A small electric aircraft needs a lid over its battery and electronics bay. It also has to bring in cooling air. Datum: middle of the recess's front edge, at the height of the seat; x forward, z up.

1. Recess: x 0 to -354 mm, 130 mm at its widest. Inside it runs a raised seat, 6 mm in from the edge, 4 mm at the front corners, with a gutter floor 6 mm lower outside it. The seat frames an opening at x -33 to -321, 98 mm wide in front, 102 at x -224, 84 at x -274 and 56 at its rear; round each front magnet the seat swells into it, to a radius of 7 mm.
2. The top continues the body's back: z 30 at x -99, 22 at x -259, 10 at x -339.
3. Held by four magnets, 8 x 3 mm, facing others in the seat at (-79, ±52) and (-330, ±22).
4. At least 250 mm² of air inlet, blowing down into a rain trap at x -288 to -319, 44 mm wide, top at z -4.5.
5. A glued handle with a 9 x 26 mm foot at x -340.
6. Rain must run into the gutter. Outdoors, -5 to 40 °C.
7. 300 a year, light, no machining.

The lid must be light and follow a curved back, so I mould it in bead foam with steam; 300 a year pays for an aluminium mould. Everything is cut from above or below, so two halves release it.

It lies on the seat, and a rim 5 mm thick, 3.4 mm at the front corners, hangs 4 mm down outside, so water from the gap falls into the gutter and not inward. The gap is 0.4 mm at the rim's foot, and draft opens it to as much as 1.6 mm at the skin. The underside is hollowed to about 5 mm of wall, with bosses round the front magnets and beads under the two grooves in the back; beside the inlet's ramp and behind it the foam stays thicker.

The inlet is a flush ramp that widens to 46 mm, so nothing stands out of the skin. It ends at an opening 38 mm wide and 8 mm high, about 300 mm² before draft, and turns down through an 18 x 38 mm outlet inside the trap's mouth. A solid pad round that outlet reaches below the seat to bring the air close to the trap. The handle's foot gets a shallow pocket to locate it for gluing.

CAD program (build123d, mm):

```python
"""Hatch, in the aircraft's own frame: x forward, z up, and the brief's datum at x -136, z 42."""

from bisect import bisect
from functools import cache
from itertools import accumulate
from math import copysign, cos, hypot, pi, sin, sqrt
from build123d import *

SPAN = 1950
SIDES = (1, -1)  # left, right
DRAFT = 2
BODY_WALL = 5
FIT = 0.2
NOSE_X, TAIL_X, BELLY_Z = -22, -560, -64
BODY_ROWS = [(TAIL_X, 31, -29, 30, 2.1), (-552, 37, -34, 36, 2.1), (-525, 48, -39, 43, 2.2), (-475, 65, -50, 52, 2.2), (-395, 88, -65, 64, 2.2),
             (-315, 98, -69, 69, 2.2), (-235, 97, -68, 72, 2.2), (-165, 88, -65, 73, 2.2), (-105, 79, -63, 71, 2.2), (-55, 69, -62, 66, 2.1), (NOSE_X, 59, -59, 59, 2)]
JOINT_Y, RIB = 213, 2
TRAILING_EDGE = 3
CAMBER = 1.6
WING_ROWS = [(56, -110, -542, 0, -12, 42), (80, -146, -548, 0, -12, 42), (96, -182, -551, 0, -12, 42), (118, -202, -554, 0, -12, 42), (160, -218, -560, 0, -12, 42),
             (JOINT_Y, -235, -565, 0, -12, 42), (260, -250, -567, -3, -12, 40), (330, -253, -568, -8, -13, 38), (400, -260, -569, -14, -13, 37), (460, -284, -579, -19, -14, 35),
             (560, -333, -602, -24, -15, 31), (760, -432, -648, -33, -17, 24), (860, -483, -671, -37, -18, 20), (915, -518, -683, -39, -18, 16),
             (950, -552, -691, -37, -19, 12), (968, -582, -694, -34, -20, 9), (SPAN / 2, -612, -695, -30, -20, 6)]
BLEND_ROWS = [(56, 18), (80, 16), (96, 7), (118, 1.5), (150, 0), (SPAN / 2, 0)]  # y, and how far the wing's nose swells into the fuselage
HATCH_FOOT_Z, HATCH_GAP = 38, 0.4
HATCH_SEAT_Z, COAMING_PLAY = 42, 0.6  # the hatch lies on a coaming, and its rim hangs down outside it
GUTTER, GUTTER_Z = 6, 36  # round the coaming, under the hatch's gap: width, floor
HATCH_FRONT_X, HATCH_REAR_X = -136, -490
HATCH_SIDE = [(-161, 62), (-260, 65), (-360, 62), (-458, 41)]
BAY_X = (-488, -60)
HATCH_HOLLOW = [(-146, 22), (-168, 52), (-350, 54), (-408, 44)]
SCOOP_X, SCOOP_NOSE_X, SCOOP_WIDTH, SCOOP_FLOOR_Z, SCOOP_LIP_Z = -432, -345, 46, 42, 53
SCOOP_OUTLET_X, SCOOP_OUTLET = -439.5, (18, 38)
SCOOP_PAD_X, SCOOP_PAD = -430, (52, 48)  # under the scoop the hatch reaches down into the opening
GRIP_FRONT, GRIP_REAR, GRIP_WIDTH = (-218, 23, 63), (-292, 11, 71), 9
PULL_X, PULL_Z, PULL = -476, 47, (9, 26, 2)
MAGNET_D, MAGNET_H = 8, 3
MAGNETS = [(x, side * y) for x, y in ((-215, 52), (-466, 22)) for side in SIDES]  # each faces another in the coaming


def row_at(rows, at):
    """The row at that station, on curves that pass through the given rows and never overshoot them."""
    k = min(max(bisect([r[0] for r in rows], at) - 1, 0), len(rows) - 2)
    step = rows[k + 1][0] - rows[k][0]
    t = (at - rows[k][0]) / step

    def rate(i, column):
        i = min(max(i, 0), len(rows) - 2)
        return (rows[i + 1][column] - rows[i][column]) / (rows[i + 1][0] - rows[i][0])

    def slope(i, column):
        before, after = rate(i - 1, column), rate(i, column)
        return 2 * before * after / (before + after) if before * after > 0 else 0

    return (at, *((1 + 2 * t) * (1 - t) ** 2 * rows[k][c] + t * (1 - t) ** 2 * step * slope(k, c)
                  + t * t * (3 - 2 * t) * rows[k + 1][c] + t * t * (t - 1) * step * slope(k + 1, c) for c in range(1, len(rows[0]))))


def even_rows(rows, start, end, count):
    """Rows at even steps along the outline, for a loft without bulges."""
    fine = [row_at(rows, start + (end - start) * k / 2000) for k in range(2001)]
    run = [0, *accumulate(hypot(b[0] - a[0], b[1] - a[1]) for a, b in zip(fine, fine[1:]))]
    return [fine[0], *(fine[bisect(run, run[-1] * k / count)] for k in range(1, count)), fine[-1]]


def foil_z(row, share, side):
    """Height of the wing's upper (1), middle (0) or lower (-1) line at that share of the chord."""
    y, _, _, nose_z, tail_z, thick = row
    half = 5 * (thick - 1) * (0.2969 * sqrt(share) - 0.126 * share - 0.3516 * share**2 + 0.2843 * share**3 - 0.1036 * share**4)  # NACA four-digit thickness
    half += TRAILING_EDGE / 2 * share + row_at(BLEND_ROWS, y)[1] * 4.8 * sqrt(share) * (1 - share) ** 4
    return nose_z + (tail_z - nose_z) * share + CAMBER * thick * share * (1 - share) ** 2 + side * half


def foil_points(row, count=12):
    """From the trailing edge over the top, round the nose and back."""
    shares = [((k / count) ** 2, copysign(1, -k)) for k in range(-count, count + 1)]
    return [Vector(row[1] + (row[2] - row[1]) * s, row[0], foil_z(row, s, side)) for s, side in shares]


def wing_loft(start, end, count):
    sections = []
    for row in even_rows(WING_ROWS, start, end, count):
        points = foil_points(row)
        sections.append(Wire([Edge.make_spline(points, parameters=list(range(len(points)))), Edge.make_line(points[-1], points[0])]))
    return Solid.make_loft(sections)


def oval(x, half, low, high, fullness, count=24):
    """A closed section across x, widest at z = 0."""
    bulge = lambda v: copysign(abs(v) ** (2 / fullness), v)
    turns = [2 * pi * (k + 0.5) / count for k in range(count)]
    points = [Vector(x, half * bulge(sin(t)), (-low if cos(t) > 0 else high) * bulge(-cos(t))) for t in turns]
    return Wire([Edge.make_spline(points, periodic=True, parameters=list(range(count + 1)))])


def fuselage(start, end, wall=0, count=24):
    return Solid.make_loft([oval(x, half - wall, low + wall, high - wall, fullness) for x, half, low, high, fullness in even_rows(BODY_ROWS, start, end, count)])


@cache
def stub_skin():
    return wing_loft(WING_ROWS[0][0], JOINT_Y - RIB, 12)


@cache
def body_skin():
    with BuildPart() as skin:
        add([fuselage(TAIL_X, NOSE_X), stub_skin(), stub_skin().mirror(Plane.XZ)])
        split(bisect_by=Plane.XY.offset(BELLY_Z))
    return skin.part


@cache
def body_room():
    return fuselage(*BAY_X, BODY_WALL, 10)


def sided(vector, side):
    return Vector(vector.X, side * vector.Y, vector.Z)


def both_sides(half):
    return [*half, *((x, -y) for x, y in reversed(half))]


def pocket(outline, start, end, corner=4, draft=DRAFT, plane=Plane.XY):
    """A prism from height start to end that narrows by its draft."""
    with BuildPart() as tool:
        with BuildSketch(plane.offset(start)) as plan:
            Polygon(*outline, align=None)
            if corner:
                fillet(plan.vertices(), corner)
        extrude(amount=abs(end - start), dir=plane.z_dir * copysign(1, end - start), taper=draft)
    return tool.part


def oblong(x, y, length, width):
    return [(x + a * length / 2, y + b * width / 2) for a, b in ((1, 1), (-1, 1), (-1, -1), (1, -1))]


def bore(start, end, d):
    start, end = Vector(start), Vector(end)
    return Solid.make_cylinder(d / 2, (end - start).length, Plane(start, z_dir=end - start))


def groove(start, end, d, opening, depth=40):
    """A round-bottomed groove, open upward (1) or downward (-1)."""
    start, end = Vector(start), Vector(end)
    with BuildPart() as tool:
        with BuildSketch(Plane(start, x_dir=Vector(0, 0, opening).cross(end - start), z_dir=end - start)):
            with Locations((0, depth / 2)):
                SlotCenterToCenter(depth, d, rotation=90)
        extrude(amount=(end - start).length)
    return tool.part


def hatch_prism(grow, draft, start=GUTTER_Z, end=85):
    front, rear = HATCH_SIDE[0], HATCH_SIDE[-1]
    side = [(x, y + grow) for x, y in HATCH_SIDE]
    with BuildPart() as tool:
        with BuildSketch(Plane.XY.offset(start)):
            with BuildLine():
                for way in SIDES:
                    left = [(x, way * y) for x, y in side]
                    ThreePointArc(left[0], left[1], left[2])
                    TangentArc(left[2], left[3], tangent=(-1, -way * 0.08))
                ThreePointArc(side[0], (HATCH_FRONT_X + grow, 0), (front[0], -front[1] - grow))
                ThreePointArc(side[-1], (HATCH_REAR_X - grow, 0), (rear[0], -rear[1] - grow))
            make_face()
        extrude(amount=end - start, dir=(0, 0, 1), taper=draft)
    return tool.part


def coaming(play=0):
    return hatch_prism(play - GUTTER, DRAFT, end=HATCH_SEAT_Z)


def hatch_tools():
    slope = Plane((SCOOP_X, 0, SCOOP_FLOOR_Z), x_dir=(SCOOP_NOSE_X - SCOOP_X, 0, 26), z_dir=(-26, 0, SCOOP_NOSE_X - SCOOP_X))
    scoop = pocket(both_sides([(SCOOP_NOSE_X, 3), (-385, 12), (-415, SCOOP_WIDTH / 2 - 1), (SCOOP_X, SCOOP_WIDTH / 2)]), SCOOP_FLOOR_Z - 1, 85, corner=0, draft=-4)
    above = [scoop.split(slope), pocket(oblong(PULL_X, 0, PULL[0] + FIT, PULL[1] + FIT), PULL_Z, 70, corner=3, draft=-1)]
    for way in SIDES:
        above.append(groove(*((x, way * y, z + GRIP_WIDTH / 2) for x, y, z in (GRIP_FRONT, GRIP_REAR)), GRIP_WIDTH, 1, 20))
    front, rear = (Vector(at) + (0, 0, GRIP_WIDTH / 2) for at in (GRIP_FRONT, GRIP_REAR))
    lap = (front - rear).normalized() * BODY_WALL
    beads = [groove(sided(front + lap, way), sided(rear - lap, way), GRIP_WIDTH + 2 * BODY_WALL, 1, 20) for way in SIDES]  # they keep the wall under the grooves
    bosses = [bore((*at, HATCH_FOOT_Z - 10), (*at, 80), MAGNET_D + 8) for at in MAGNETS[:2]]
    hollow = pocket(both_sides(HATCH_HOLLOW), HATCH_FOOT_Z - 5, 78, corner=12).split(slope.offset(-BODY_WALL), Keep.BOTTOM)
    below = [(hollow & body_room()) - [*beads, *bosses],
             coaming(COAMING_PLAY) - pocket(oblong(SCOOP_PAD_X, 0, *SCOOP_PAD), HATCH_SEAT_Z + 1, GUTTER_Z - 1),
             pocket(oblong(SCOOP_OUTLET_X, 0, *SCOOP_OUTLET), HATCH_FOOT_Z - 5, SCOOP_LIP_Z - 3, corner=2),
             *(bore((*at, HATCH_SEAT_Z - 5), (*at, HATCH_SEAT_Z + MAGNET_H), MAGNET_D) for at in MAGNETS)]
    return above, below


@cache
def hatch_skin():
    return body_skin() & hatch_prism(-HATCH_GAP, 1, HATCH_FOOT_Z)


above, below = hatch_tools()
with BuildPart() as hatch:
    add(hatch_skin())
    add([*above, *below], mode=Mode.SUBTRACT)

result = hatch.part
```
